Length of pipe wanted, one per unit and 60 a year, to bring a foam tank's drain out to the side of its skid.

Datum is the skid's centreline. The tank's lowest point ends in a 1/2 NPT elbow whose outlet faces the side, 59 mm above the floor. With the thread made up by its normal 13 mm, the pipe's end sits 216 mm from the centreline. At the outer end goes a 1/2 NPT hexagon cap, 24 mm long, which also takes 13 mm of thread. The side rail's outer face is at 609.5 mm. The cap must not stick out past it, but a socket has to reach it through a hole in the rail's 4.76 mm web.

The pipe stands full of foam premix all the time, at up to 17.2 bar when the unit is in use. It gets road spray outside.

Premix stands in this pipe for months and the bore can't be lined like a tank, so I use stainless 304 pipe, 21.3 mm outside with a 2.8 mm wall. It is sawn to length and taper threaded at both ends, with a 1.5 mm chamfer to start the die and the fitting.

The length follows from the cap. From 216 mm, a 380 mm pipe ends at 596 mm. The cap then covers 583 to 607 mm, which is 2.5 mm inside the rail's outer face and within a socket's reach.

Pressure hardly matters. The thread leaves about 1.35 mm of wall, so the hoop stress is 1.72 MPa x 15.7/(2 x 1.35) = 10 MPa. One straight piece also keeps the joints down to two.

The model, in CadQuery:

```python
"""Drain pipe. z = 0 is its inner end, 216 mm from the skid's centreline, and +Z points out to the side."""

import cadquery as cq

# 1/2-14 NPT
PIPE_D = 21.3
PIPE_WALL = 2.8
PIPE_CHAMFER = 1.5
DRAIN_PIPE_L = 380

result = (
    cq.Workplane("XY")
    .circle(PIPE_D / 2)
    .extrude(DRAIN_PIPE_L)
    .edges("%CIRCLE")
    .chamfer(PIPE_CHAMFER)
    .faces(">Z")
    .workplane()
    .hole(PIPE_D - 2 * PIPE_WALL)
)
```
